We need the piece between a feed carriage and the drive box that it carries. Datum: middle of the carriage's top, x forward.

- Carriage: 60 long, 78 wide, with a ridge 44 wide and 4.5 high along it. M4 threads at x = ±15, y = ±30. At x = -30 to -20 a nut flange rises to z = 8.
- Box: underside at z = 20, from x = -67.5 to 95.5, 101 wide. M3 threads in both sides at x = -55 and 80, z = 29. Its front wall is loose at the foot and must be kept from moving forward.
- Cable clamp: 12 × 36, centred at x = 15, y = 70, with two tapping screws, 2.9 × 9.5, 29 apart. It holds a band of leads 21 wide and 3.5 thick, lying at z = 20, with a tongue 21 wide that reaches 2.8 below the face on which the clamp sits.
- Stage: two fixed plates, 42 wide, come under the piece at the ends of the feed's stroke. In front, the end plate and its bearing retainer then lie at x = 31 to 42, up to z = 1.5. At the rear, the motor plate lies at x = -63 to -55, up to z = 9.

The box weighs about 4.5 kg. If it runs against something, the feed pushes with 311 N. Dry laboratory, five pieces a year, no moulds.

One piece has to spread from a 60 mm carriage to a 155 mm seat and carry lugs, fingers and a cable bracket. Sintered PA12 makes that without a mould, and without supports under the wedge.

A groove 44.3 wide sits on the ridge and sets the piece in line. It is 5 deep, and 9 deep over the nut flange. It runs on past the carriage until it leaves the sloping underside at x = 52, because the end plate comes into it at x = 34 to 42, with 3.5 to spare above. Nylon creeps under a screw head, so the four M4 holes are 8.3 across, for metal sleeves that take the preload. Two cross ribs 18 wide surround them. The rest is pocketed from above, which also lets the powder out.

Four lugs, 2.5 thick, hold the box's sides. At 311 N each screw bears with 78 N on 3 × 2.5 mm, or about 10 MPa. Bending is harder on them: the screw pushes about 4 above the weakest section, in the rounded foot of its slot, which makes 312 N mm, and the 3.3 × 2.5 post that it pushes takes about half of that. This is about 35 MPa, against some 48 MPa for sintered PA12, so the lugs hold, but with little to spare. Three fingers stand 7 high before the front wall. The bracket is 8 thick, with a seat for the band and its clamp.

The model, in build123d:

```python
"""Adapter. Its origin is the middle of the carriage's top."""

from build123d import *

CLEAR = {2.5: 2.9, 3: 3.4, 4: 4.5, 5: 5.5}
LARGE_WASHER = (4.3, 12, 1)  # ISO 7093 M4
TAPPING_PILOT = 2.3
LEAD_IN = 0.4
SCREW_Z = 44
BALL_FLANGE_FLATS = 40
BALL_FLANGE_T = 10
CARRIAGE_X = 125.5
CARRIAGE_L, CARRIAGE_W, CARRIAGE_H, CARRIAGE_Z = 60, 78, 34, 22
CARRIAGE_TOP = CARRIAGE_Z + CARRIAGE_H
RIDGE_W, RIDGE_H = 44, 4.5  # covers the stock nut, and is the adapter's pilot
TOP_HOLES = (30, 60)
SLIDE_L, SLIDE_W, SLIDE_PITCH = 160, 30, 32.5
SIDE_X = (12.5, 147.5)
SIDE_Z = 6
SHEET = 3
BOX_X = 58
BOX_Z = 76
INNER_W = 2 * SLIDE_PITCH + SLIDE_W
BOX_W = INNER_W + 2 * SHEET
FRONT_X = BOX_X + SLIDE_L + SHEET
LUG_T, LUG_W, LUG_TOP, LUG_SLOT = 2.5, 10, 13, 7
ADAPTER_H, ADAPTER_T = BOX_Z - CARRIAGE_TOP, 5
FINGER_W, FINGER_TOP = 7, 7
ADAPTER_WALL, ADAPTER_PLAY = 3, 0.3
LIMITER = (4.3, 8, 10)  # sleeves through the nylon take the preload of the adapter's screws: bore, outside, length
SADDLE_POCKET, SADDLE_POCKET_X = (110, 8), 10  # length, depth
WIRES = {1: (0, 1), 2: (SLIDE_PITCH, 1), 3: (SLIDE_PITCH, -1), 4: (0, -1), 5: (-SLIDE_PITCH, -1), 6: (-SLIDE_PITCH, 1)}
LEAD_D = 3.5
BAND_Y, BAND_W = 70, len(WIRES) * LEAD_D
CLAMP_L = 36
CLAMP_W = 12
CLAMP_HOLES = 29
CLAMP_SEAT_H = 6
BRACKET_X, BRACKET_T = TOP_HOLES[0] / 2, 8  # the moving clamp, on the adapter
CASE_WALL = 2
ON_BASE = (Align.CENTER, Align.CENTER, Align.MIN)
FROM_TOP = (Align.CENTER, Align.CENTER, Align.MAX)
FROM_REAR = (Align.MIN, Align.CENTER, Align.MIN)


def row(count, pitch, middle=0):
    return [middle + (k - (count - 1) / 2) * pitch for k in range(count)]


def corners(size, a=0, b=0):
    return [(a + u * size[0] / 2, b + v * size[1] / 2) for u in (-1, 1) for v in (-1, 1)]


def bore(d, depth, lead_in=0):
    Cylinder(d / 2, depth, align=FROM_TOP, mode=Mode.SUBTRACT)
    if lead_in:
        Cone(d / 2, d / 2 + lead_in, lead_in, align=FROM_TOP, mode=Mode.SUBTRACT)


def band_seat(x, y, z):
    """A seat for a cable clamp, in which the band of leads lies along x at height z"""
    with Locations((x, y, z)):
        Box(CLAMP_W, CLAMP_L, CLAMP_SEAT_H, align=ON_BASE)
        Box(CLAMP_W, BAND_W + 0.5, CLAMP_SEAT_H, align=ON_BASE, mode=Mode.SUBTRACT)
        with Locations(*[(0, dy, CLAMP_SEAT_H) for dy in row(2, CLAMP_HOLES)]):
            bore(TAPPING_PILOT, CLAMP_SEAT_H + CASE_WALL)


lugs = [BOX_X + x - CARRIAGE_X for x in SIDE_X]
rear, front, eaves = lugs[0] - LUG_W / 2, FRONT_X - CARRIAGE_X, ADAPTER_H - ADAPTER_T
with BuildPart() as adapter:
    with BuildSketch(Plane.XZ):
        Polygon((-CARRIAGE_L / 2, 0), (CARRIAGE_L / 2, 0), (front, eaves), (front, ADAPTER_H), (rear, ADAPTER_H), (rear, eaves), align=None)
    extrude(amount=CARRIAGE_W / 2, both=True)
    for side in (-1, 1):  # a deep pocket along each side and a shallow one between them, open to the top
        with BuildSketch(Plane.XZ.offset(side * (RIDGE_W + CARRIAGE_W) / 4)):
            Polygon((-CARRIAGE_L / 2, ADAPTER_WALL), (CARRIAGE_L / 2, ADAPTER_WALL), (lugs[1] - LUG_W / 2, eaves), (lugs[1] - LUG_W / 2, ADAPTER_H),
                    (lugs[0] + LUG_W / 2, ADAPTER_H), (lugs[0] + LUG_W / 2, eaves), align=None)
        extrude(amount=(CARRIAGE_W - RIDGE_W) / 4 - ADAPTER_WALL, both=True, mode=Mode.SUBTRACT)
    with Locations((SADDLE_POCKET_X, 0, ADAPTER_H)):
        Box(SADDLE_POCKET[0], RIDGE_W, SADDLE_POCKET[1], align=FROM_TOP, mode=Mode.SUBTRACT)
    with Locations(*[(x, 0, 0) for x in row(2, TOP_HOLES[0])]):  # two cross ribs take the screws
        Box(LARGE_WASHER[1] + 2 * ADAPTER_WALL, CARRIAGE_W, ADAPTER_H, align=ON_BASE)
    with Locations((rear, 0, 0)):  # the groove that sits on the carriage's ridge, deeper over the nut's flange
        Box(front - rear, RIDGE_W + ADAPTER_PLAY, RIDGE_H + 0.5, align=FROM_REAR, mode=Mode.SUBTRACT)
        Box(BALL_FLANGE_T + 1 - CARRIAGE_L / 2 - rear, RIDGE_W + ADAPTER_PLAY, SCREW_Z + BALL_FLANGE_FLATS / 2 + 1 - CARRIAGE_TOP,
            align=FROM_REAR, mode=Mode.SUBTRACT)
    with Locations(*[(x, y, ADAPTER_H) for x, y in corners(TOP_HOLES)]):
        bore(LARGE_WASHER[1] + 1, ADAPTER_H - LIMITER[2])
        bore(LIMITER[1] + ADAPTER_PLAY, ADAPTER_H)
    with Locations((BRACKET_X, CARRIAGE_W / 2, ADAPTER_H)):  # the bracket of the moving cable clamp
        Box(CLAMP_W, BAND_Y + (CLAMP_L - CARRIAGE_W) / 2, BRACKET_T, align=(Align.CENTER, Align.MIN, Align.MAX))
    band_seat(BRACKET_X, BAND_Y, ADAPTER_H)
    with Locations(*[(x, 0, eaves) for x in lugs]):
        Box(LUG_W, BOX_W, ADAPTER_T, align=ON_BASE)
    with Locations(*[(x, y, eaves) for x in lugs for y in row(2, BOX_W + LUG_T)]):
        Box(LUG_W, LUG_T, ADAPTER_T + LUG_TOP, align=ON_BASE)
    with Locations(*[(front, y, eaves) for y in row(3, (CARRIAGE_W - FINGER_W) / 2)]):
        Box(LUG_T, FINGER_W, ADAPTER_T + FINGER_TOP, align=FROM_REAR)
    tops = adapter.edges().filter_by(Axis.X).group_by(Axis.Z)[-1]
    chamfer([edge for edge in tops if abs(edge.center().Y) < (BOX_W + LUG_T) / 2], 2 * LEAD_IN)
    with BuildSketch(Plane.XZ):
        with Locations(*[(x, ADAPTER_H + SHEET + SIDE_Z - (LUG_SLOT - CLEAR[3]) / 2) for x in lugs]):
            SlotOverall(LUG_SLOT, CLEAR[3], rotation=90)
    extrude(amount=BOX_W, both=True, mode=Mode.SUBTRACT)

result = adapter.part
```
